This is the rear housing of a 21.5 inch screen on a hospital cart. A front bezel, 554 × 420, closes it and should end flush.

Positions from the middle of the back, seen from the front:
- Support: VESA 100, M4, with a 40 mm hole for leads. A 3 mm spreader plate lies inside.
- Bezel: its rim begins 55 ahead of the support. Its spigot, 550.4 × 416.4, reaches 12 in, with M3 inserts at both sides, 140 above and below the middle and 6 behind the rim.
- Loudspeakers against the back at (±195, −110), screws 44 to either side.
- Controller board at (−190, 40), M3 on 120 × 80, held 10 ahead of the support.
- Two D-size USB sockets underneath, at x = −205 and −160, 25 ahead of the support: hole 24, M3 on 19 × 24.
- Heat: 24 W.
- A 115 N sideways push at an upper corner.

80 a year, wiped daily.

A flat back with four walls is a plain folding job and needs no tool of its own: one blank of 1.5 mm 5052, with every opening laser-cut while it is flat. The walls are 55 deep and meet corner to corner. The bezel's spigot then has 0.3 mm of play on each side, and the outsides lie flush.

The push acts about 200 above the middle, so it twists the support with 115 × 0.2 = 23 N m. Shared by four screws at a radius of 71, that is 81 N each. The push itself adds 115 / 4 = 29 N to each, which makes about 104 N at the upper two, where both act most nearly the same way. The spreader plate passes this into the thin back.

Near the top are 24 slots of 4 × 40 mm, some 38 cm² in all. No opening low down feeds them, as the loudspeakers cover their own slots, so they pass only a watt or two. The rest of the heat leaves through the outside: 24 W over some 0.48 m² of free sheet, bezel and glass, at about 9 W/m²K, warms the surface by 6 K and the air inside by about twice that. In a room at 25 °C that is some 37 °C, below the 50 °C that is usual for LCD panels. Each loudspeaker has seven slots of 4 × 32 in front of it, so the sound leaves to the rear. The board stands on pressed-in standoffs, which need only a 4.2 mm hole. Powder coat gives a surface that can be wiped.

CAD program (FreeCAD, mm):

```python
"""Monitor pan. The outside of its back lies at y = -5, so the origin is 5 behind the middle of the back; the front is toward -y, and z is up."""

import math
import FreeCAD as App
import Part
from FreeCAD import Vector

RIGHT, REAR, UP = Vector(1, 0, 0), Vector(0, 1, 0), Vector(0, 0, 1)
FRONT = Vector(0, -1, 0)
DOWN = Vector(0, 0, -1)
SIDES = (-1, 1)


def seat(x, y, z, way=UP):
    """The place of a screw, nut or fitting: its origin lies on the work, and its way points away from it."""
    return Vector(x, y, z), way


def grid(x, y, across, along):
    return [(x + i * across / 2, y + k * along / 2) for i in SIDES for k in SIDES]


CLEAR = {2: 2.4, 2.2: 2.4, 2.9: 3.2, 3: 3.4, 3.5: 4, 4: 4.5, 5: 5.5, 6: 6.6, 8: 9, 10: 11}
CLINCH = {3: (4.2, 6.3, 1.5), 4: (5.4, 7.9, 2), 5: (6.4, 8.7, 2), 6: (8.7, 11, 4)}  # hole, body, height
THIN = 1.5
FLANGE_T = 3
NETWORK_D = 24
NETWORK_EARS = [(-9.5, 12), (9.5, -12)]
VENT_SLOT, VENT_PITCH = 4, 10
STRIP_T = 5
MONITOR_W = 554
MONITOR_H = 420
MONITOR_FRONT = -78
BEZEL_RIM = 18
BEZEL_SCREWS = [seat(s * MONITOR_W / 2, MONITOR_FRONT + 24, z, RIGHT * s) for s in SIDES for z in (-140, 140)]
PAN_INSIDE = -STRIP_T - THIN
MOUNT_T = 3
VESA = 100
MONITOR_PORT = 40
VESA_SCREWS = [seat(x, PAN_INSIDE - MOUNT_T, z, FRONT) for x, z in grid(0, 0, VESA, VESA)]
SPEAKERS = [Vector(s * 195, PAN_INSIDE, -110) for s in SIDES]
SPEAKER_HOLES = [(s * 44, 0) for s in SIDES]
SPEAKER_SCREWS = [seat(p.x + x, p.y + THIN, p.z + z, REAR) for p in SPEAKERS for x, z in SPEAKER_HOLES]
CONTROLLER = Vector(-190, -STRIP_T, 40)
CONTROLLER_HOLES = grid(0, 0, 120, 80)
USB_SOCKETS = [seat(x, -30, -MONITOR_H / 2, DOWN) for x in (-205, -160)]  # underneath, for examination devices
USB_SCREWS = [seat(p.x + x, p.y + y, p.z - FLANGE_T, DOWN) for p, way in USB_SOCKETS for y, x in NETWORK_EARS]


def holes(seats, d, depth, above=1):
    """A round cutter at each seat, from a depth below it to a height above it."""
    return [Part.makeCylinder(d / 2, depth + above, point - way * depth, way) for point, way in seats]


def oblong(width, height, centres):
    """Upright slots with round ends, through the back."""
    r, straight = width / 2, height / 2 - width / 2
    slots = []
    for x, z in centres:
        def at(dx, dz):
            return Vector(x + dx, -STRIP_T, z + dz)

        wire = Part.Wire([
            Part.LineSegment(at(r, -straight), at(r, straight)).toShape(),
            Part.Arc(at(r, straight), at(0, height / 2), at(-r, straight)).toShape(),
            Part.LineSegment(at(-r, straight), at(-r, -straight)).toShape(),
            Part.Arc(at(-r, -straight), at(0, -height / 2), at(r, -straight)).toShape(),
        ])
        slots.append(Part.Face(wire).extrude(FRONT * THIN))
    return slots


def tray(width, depth, height, t):
    """A sheet with a wall folded up from each edge. Sizes are outside sizes; walls meet corner to corner."""
    bend, gap = 2 * t, 0.2
    wing = t - gap
    flat = Part.makeBox(width - 2 * bend, depth - 2 * bend, t, Vector(bend - width / 2, bend - depth / 2, 0))
    walls = []
    for k, (along, across) in enumerate([(width, depth), (depth, width)] * 2):
        start, length = bend - along / 2, along - 2 * bend

        def at(out, up):
            return Vector(start, bend - across / 2 - out, up)

        c = math.sqrt(0.5)
        section = Part.Wire([
            Part.Arc(at(0, 0), at(bend * c, bend - bend * c), at(bend, bend)).toShape(),
            Part.LineSegment(at(bend, bend), at(bend, bend + gap)).toShape(),
            Part.LineSegment(at(bend, bend + gap), at(t, bend + gap)).toShape(),
            Part.LineSegment(at(t, bend + gap), at(t, bend)).toShape(),
            Part.Arc(at(t, bend), at(t * c, bend - t * c), at(0, t)).toShape(),
            Part.LineSegment(at(0, t), at(0, 0)).toShape(),
        ])
        fold = Part.Face(section).extrude(Vector(length, 0, 0))
        wall = Part.makeBox(length + 2 * wing, t, height - bend - gap, Vector(start - wing, -across / 2, bend + gap))
        walls += [shape.rotated(Vector(0, 0, 0), UP, 90 * k) for shape in (fold, wall)]
    return flat.multiFuse(walls).removeSplitter()


vents = [(s * (140 + k * VENT_PITCH), 160) for s in SIDES for k in range(12)]
pan = tray(MONITOR_W, MONITOR_H, -MONITOR_FRONT - BEZEL_RIM - STRIP_T, THIN)
back = App.Placement(Vector(0, -STRIP_T, 0), App.Rotation(RIGHT, 90))
pan = pan.transformed(back.toMatrix())

cutters = oblong(VENT_SLOT, 40, vents)
cutters += oblong(VENT_SLOT, 32, [(s.x + k * VENT_PITCH, s.z) for s in SPEAKERS for k in range(-3, 4)])
cutters += holes(VESA_SCREWS, CLEAR[4], MOUNT_T + THIN)
cutters += holes([seat(0, -STRIP_T, 0, REAR)], MONITOR_PORT, THIN)
cutters += holes(BEZEL_SCREWS + SPEAKER_SCREWS, CLEAR[3], THIN)
cutters += holes([seat(CONTROLLER.x + x, CONTROLLER.y, CONTROLLER.z + z, FRONT) for x, z in CONTROLLER_HOLES], CLINCH[3][0], 0, THIN)
cutters += holes(USB_SOCKETS, NETWORK_D, THIN)
cutters += holes(USB_SCREWS, CLEAR[3], FLANGE_T + THIN)

result = pan.cut(cutters).removeSplitter()
Part.show(result)
```
